The pylon of our observation plane holds two upright frame sides, each 3 mm thick, with their inner faces 20 mm apart. They carry the lift themselves, but between wing and pod nothing keeps them parallel and square. Design the piece that does.

Heights are from the thrust line. Each side has two openings for it, 3.2 mm fore and aft by 10.2 high, centred 48 and 108 mm below the line. Nothing may stand outside the sides' outer faces, because foam lies against them. There is room from 30 to 135 mm below the line. The frame is put together flat on one side, and the second side is then lowered on. It stays dry inside the body. Quantity: 3,000 a year, one per plane. Keep it light.

Only the spacing and the squareness matter here, so a flat web does the work. I cut it from 3 mm plywood by laser: it matches the 3.2 mm openings, needs no tool, and glues well.

The web is 20 mm wide, which sets the gap between the sides by its own edges. It is 84 mm high, from 36 to 120 mm below the thrust line, so that it holds the sides over most of the pylon's height. Two tabs on each edge, 10 mm high and 3 mm long, enter the openings and end flush with the outer faces. With the upper and the lower tabs 60 mm apart at their centres, the sides can't rack while the glue sets.

Two upright slots, 22 × 11 mm, take out about a quarter of the area. They leave 4.5 mm at each edge and an 8 mm bridge between them.

The part in build123d (millimetres):

```python
"""Pylon former, lying flat: x across the plane, y up from the thrust line, z through the plywood."""

from build123d import *

PLY = 3  # all plywood
FRAME_X = 10  # inner faces of the sides
TAB_W = 10
WEB_Z0 = -120
WEB_Z1 = -36
WEB_TABS = (-108, -48)
WEB_SLOTS = (-95, -65)


def span(x0, x1, y0, y1, mode=Mode.ADD):
    """A rectangle by its edges."""
    Polygon((x0, y0), (x1, y0), (x1, y1), (x0, y1), align=None, mode=mode)


with BuildPart() as former:
    with BuildSketch():
        span(-FRAME_X, FRAME_X, WEB_Z0, WEB_Z1)
        with Locations(*[(0, z) for z in WEB_TABS]):
            Rectangle(2 * (FRAME_X + PLY), TAB_W)
        with Locations(*[(0, z) for z in WEB_SLOTS]):
            SlotOverall(22, 11, rotation=90, mode=Mode.SUBTRACT)
    extrude(amount=PLY)

result = former.part
```
